The tail of a 690 g teaching robot rests on a loose 19 mm acetal ball. Please design one half of the ball's housing. Two identical halves, one turned 180° about the vertical, close round it for good.

Datum: the ball's centre, z up, with the halves meeting at x = 0.
- The floor is at z = -9.5. Stay at least 4 above it.
- Each half hangs from a beam whose flat face is at x = -4.1. It is held by two pins along x at y = 16, z = 10.5 and 18.5. They need 4.9 holes with mouths 6.2 across and 0.8 deep, in a thickness of 7.8.
- The other half's fixing takes the mirrored place at y = -16.

The ball carries about 4.4 N, rolls every way on dusty floors, and must stay in when the robot is lifted or dropped.

The ball must turn freely but never fall out, so the cup reaches below its equator. It ends 4.5 under the centre, where the opening is 17.1 for a 19 ball. The ball still stands 5 proud, and the cup clears the floor by that much.

A one-piece cup would have to be forced over the ball. Splitting it through the centre makes each hollow open along x, with no undercut. ABS moulds accurately and welds to itself, so the halves are joined ultrasonically. Plain flat joint faces would lack the bead that this weld melts, so each half has a pointed bead, 0.3 high and 0.6 wide, on the cup's wall at x = 0. It runs 10.7 from the ball's centre, from the rim to the top, and only where y is above 0, so that it meets the flat face of the other half.

The seat has 0.15 play all round and the wall is 1.65. A 2 mm web carries the load from the cup to the lug at y = 16. The lug is 7.8 thick and straddles the parting, so its two pin holes have full depth. The web stops at y = -12, clear of the other half's lug.

A 1.6 peg at y = 10 and a six-sided hole at y = -10 locate the halves. As the two are alike, one mould makes both.

The model, in build123d:

```python
"""Castor half. Half of the cup round the ball, whose centre is the origin, with one lug; its parting is X = 0."""

import math
from functools import cache
from build123d import *

M = 8
PLAY = 0.1  # each face stands this far inside its module
BEAM_W, BEAM_H = 7.4, 7.8
HOLE_D, MOUTH_D, MOUTH_H = 4.9, 6.2, 0.8
TUBE_D = 7.2
CORE_W, CORE_H = 5, 3  # the core-outs between holes
DRAFT = 0.5
BALL_D, BALL_PLAY = 19, 0.15
CUP_D, CUP_LOW, CUP_TOP = 22.6, 5, 21.5
CUP_WEB, CUP_PEG = 2, (10, 9)
BEAD_R, BEAD_H = 10.7, 0.3  # the weld's bead: its flanks lean 45 degrees, so it is twice as wide as high
PEG_D = 1.6
PEG_PLAY = 0.03


def lean(depth):
    """How far a drafted wall leans over that depth."""
    return depth * math.tan(math.radians(DRAFT))


X, Y, Z = Vector(1, 0, 0), Vector(0, 1, 0), Vector(0, 0, 1)


def at(place, along=X, holes=Z):
    """A place with the piece's length along one way and its holes along another."""
    return Location(Plane(place, x_dir=along, z_dir=holes))


def facing(place, way):
    return Location(Plane(place, z_dir=way))


@cache
def pin_hole():
    """Through a beam, with a mouth on each face."""
    ledge = BEAM_H / 2 - MOUTH_H
    half = [(0, BEAM_H / 2 + PLAY), (MOUTH_D / 2 + 2 * lean(MOUTH_H), BEAM_H / 2 + PLAY), (MOUTH_D / 2, ledge), (HOLE_D / 2 + lean(ledge), ledge)]
    with BuildPart() as tool:
        with BuildSketch(Plane.XZ):
            Polygon(*half, (HOLE_D / 2, 0), *[(r, -z) for r, z in reversed(half)], align=None)
        revolve(axis=Axis.Z)
    return tool.part


@cache
def core_out(depth=CORE_H):
    """The waisted pocket between two holes, from a face at Z = 0 downward."""
    with BuildPart() as tool:
        with BuildSketch():
            Rectangle(CORE_W, CORE_W)
            with GridLocations(M, M, 2, 1):
                Circle(TUBE_D / 2, mode=Mode.SUBTRACT)
        extrude(amount=-depth, taper=DRAFT)
    return tool.part


@cache
def peg(length):
    """Stands that far to both sides of a parting at Z = 0, with a lead-in."""
    with BuildPart() as part:
        Cylinder(PEG_D / 2, 2 * length)
        chamfer(part.edges().filter_by(GeomType.CIRCLE).sort_by(Axis.Z)[0], 0.3)
    return part.part


@cache
def peg_hole(depth):
    """Six-sided, so that a peg that comes out large doesn't split the web. Pegs only locate."""
    with BuildPart() as tool:
        with BuildSketch():
            RegularPolygon((PEG_D + PEG_PLAY) / 2, 6, major_radius=False)
        extrude(amount=depth, both=True)
    return tool.part


low, top, seat = CUP_LOW - BALL_D / 2, CUP_TOP - BALL_D / 2, BALL_D / 2 + BALL_PLAY
lug = 3 * M - BALL_D / 2
with BuildPart() as part:
    with BuildSketch(Plane.XZ):
        Circle(CUP_D / 2)
        with Locations((0, low)):
            Rectangle(CUP_D, CUP_D, align=(Align.MIN, Align.MIN), mode=Mode.INTERSECT)
    revolve(axis=Axis.Z)
    with BuildSketch(Plane.YZ):
        Polygon((-M - 2, -2), (M + 2, -2), (2 * M + 2, lug - M + 1), (2 * M, top), (-1.5 * M, top), (-1.5 * M, 2), align=None)
    extrude(amount=CUP_WEB)
    split(bisect_by=Plane.YZ)
    with BuildSketch(Plane.YZ):
        with Locations((2 * M, lug)):
            SlotCenterToCenter(M, BEAM_W, rotation=90)
    extrude(amount=BEAM_H / 2, both=True, taper=DRAFT)
    Sphere(seat, rotation=(0, 90, 0), mode=Mode.SUBTRACT)
    with Locations(*[at((0, 2 * M, lug + z), Y, X) for z in (-M / 2, M / 2)]):
        add(pin_hole(), mode=Mode.SUBTRACT)
    with Locations(*[at((x, 2 * M, lug), Z, X * x) for x in (-BEAM_H / 2, BEAM_H / 2)]):
        add(core_out(), mode=Mode.SUBTRACT)
    with Locations(facing((0, CUP_PEG[0], CUP_PEG[1]), X)):
        add(peg(CUP_WEB))
    with Locations(facing((0, -CUP_PEG[0], CUP_PEG[1]), X)):
        add(peg_hole(CUP_WEB), mode=Mode.SUBTRACT)
    with BuildPart():  # the bead that the weld melts, rooted in the cup's wall; it meets the other half's flat face
        with BuildSketch():
            Polygon((-BEAD_H, -BEAD_R), (PLAY, -BEAD_R - BEAD_H - PLAY), (PLAY, -BEAD_R + BEAD_H + PLAY), align=None)
        revolve(axis=Axis.X)
        with Locations((0, 0, low)):
            Box(M, CUP_D, CUP_D, align=(Align.CENTER, Align.MIN, Align.MIN), mode=Mode.INTERSECT)  # from the rim to the top, where Y is above 0

result = part.part
```
